- A thumb key beside the screen of a hand-held instrument. The thumb must find it by feel, and it must not fall out.
- Datum: axis of its switch, on the panel's outer face; x to the right, y toward the screen.
- Switch plunger: round, 2.4 mm across, 2 mm of it showing, its end 4.5 mm under the face. It moves 0.3 mm at about 2 N. The switch body's top lies 6.5 mm under the face.
- Panel: 3.1 mm thick. The opening runs 0.25 mm outside two arcs and the lines that join their ends. The lower arc passes (−8, −1.2), (0, −3.7), (7.3, −9.5); the upper one (−8, 5), (0.3, 3.7), (8.3, 0.5). Corners are rounded. Behind the panel, the housing's side wall curves in to 8 or 9 mm right of the datum.
- The key goes in from behind, before the panel is fitted.
- Wiped with 70% ethanol or dilute bleach, 4 to 40 °C.
- 10,000 a year.

Two newtons ask little of the material, so this is a plain ABS moulding. The top stands 0.9 mm above the panel and still 0.6 mm when pressed, so the thumb can feel it. Its edge is rounded to 0.7 mm.

The key is carried by the plunger alone. A boss has a socket 1.4 mm deep with three flats, 0.09 mm tighter than the plunger. Three narrow contacts grip without the force that a full round press would need. At full travel the boss still clears the switch body by 0.3 mm.

If the grip ever slips, a flange behind the panel keeps the key in. It reaches about 0.65 mm past the opening's edge and rests 0.15 mm behind the panel, so it does not rub. It stops 4.5 mm right of the switch's axis, short of the housing's side wall.

The body is hollow, with a 1.1 mm skirt and a 1.4 mm top. A rib ties the boss to the skirt on both sides. Its ends are trimmed to the key's outline and stop inside the skirt's wall, so the key's side keeps about 0.25 mm to the panel. With a square end, the rib's lower left corner would break through the slanting skirt and stand up to 0.2 mm proud, which would leave less than 0.1 mm to the panel and a slight undercut in the mould. The boss is cored above the socket, so that the top sinks less over it. A mark is still likely, as the boss's wall is about 1.7 mm thick there and the rib 2.6 mm, both more than the top itself.

CAD program (CadQuery, mm):

```python
"""Right key. The brief's datum lies at KEY_AT, with z = 0 on the panel's outer face and z pointing outward."""

import math
import cadquery as cq


def span(middle, width):
    return middle - width / 2, middle + width / 2


CEILING = -3.1
KEY_EDGES = [(2, 22.3), (10, 19.8), (17.3, 14)], [(18.3, 24), (10.3, 27.2), (2, 28.5)]
KEY_AT = (10, 23.5)
KEY_TOP = 0.9
KEY_FLANGE = CEILING - 0.15
KEY_PRESS = 0.09
BOSS_D = 4.6
MAIN_W = -9.5
SWITCH_H = 5
PLUNGER_D = 2.4


def post(x, y, d, tip, root, draft=0.6):
    """A round boss or hole along z, d across at its tip and wider toward its root."""
    length = abs(root - tip)
    grow = length * math.tan(math.radians(draft))
    return cq.Workplane(obj=cq.Solid.makeCone(
        d / 2, d / 2 + grow, length, cq.Vector(x, y, tip), cq.Vector(0, 0, root - tip)))


def rib(x, y, tip, root, draft=0.6):
    """A rib or pocket along z, x by y at its tip and wider toward its root."""
    grow = abs(root - tip) * math.tan(math.radians(draft))
    wires = [
        cq.Wire.makePolygon(
            [cq.Vector(x[0] - g, y[0] - g, z), cq.Vector(x[1] + g, y[0] - g, z),
             cq.Vector(x[1] + g, y[1] + g, z), cq.Vector(x[0] - g, y[1] + g, z)],
            close=True)
        for z, g in ((tip, 0), (root, grow))
    ]
    return cq.Workplane(obj=cq.Solid.makeLoft(wires, True))


def key_outline(grow=0):
    lower, upper = KEY_EDGES
    outline = (
        cq.Workplane("XY")
        .moveTo(*lower[0])
        .threePointArc(lower[1], lower[2])
        .lineTo(*upper[0])
        .threePointArc(upper[1], upper[2])
        .close()
        .val()
    )
    outline = outline.fillet2D(1.5, outline.Vertices())
    return outline.offset2D(grow)[0] if grow else outline


def key_loft(*sections):
    """A loft through key outlines, each given as its height and growth."""
    return cq.Workplane(obj=cq.Solid.makeLoft(
        [key_outline(inset).moved(cq.Location((0, 0, w))) for w, inset in sections]))


key = key_loft((KEY_FLANGE, 0.01), (KEY_TOP, -0.06)).edges(">Z").fillet(0.7)

# flange
flange = (
    cq.Workplane("XY").add(key_outline(0.9)).toPending().extrude(1)
    .intersect(cq.Workplane("XY").box(29, 80, 10))
    .union(cq.Workplane("XY").add(key_outline()).toPending().extrude(1))
    .translate((0, 0, KEY_FLANGE - 1))
)
key = key.union(flange)
key = key.cut(key_loft((KEY_FLANGE - 1, -1.1), (KEY_TOP - 1.4, -1.15)))

seat = MAIN_W + SWITCH_H  # a socket whose three flats grip the switch's plunger
key = key.union(post(*KEY_AT, BOSS_D, seat - 1.4, KEY_TOP - 1))
key = key.union(
    rib(span(KEY_AT[0], 2.6), span(KEY_AT[1], 6.4), KEY_FLANGE - 0.9, KEY_TOP - 1)
    .intersect(key_loft((KEY_FLANGE - 1, -0.5), (KEY_TOP, -0.5)))  # its ends stop inside the skirt's wall
)

flat = (PLUNGER_D - KEY_PRESS) / 2
socket = (
    cq.Workplane("XY", origin=(*KEY_AT, seat))
    .polyline([(0, 2 * flat), (-math.sqrt(3) * flat, -flat), (math.sqrt(3) * flat, -flat)])
    .close()
    .extrude(-2)
    .intersect(cq.Workplane("XY", origin=(*KEY_AT, seat)).circle(PLUNGER_D / 2 + 0.1).extrude(-2))
)
key = key.cut(socket)
key = key.cut(post(*KEY_AT, 1.4, KEY_TOP - 1.4, seat - 1))

result = key
```
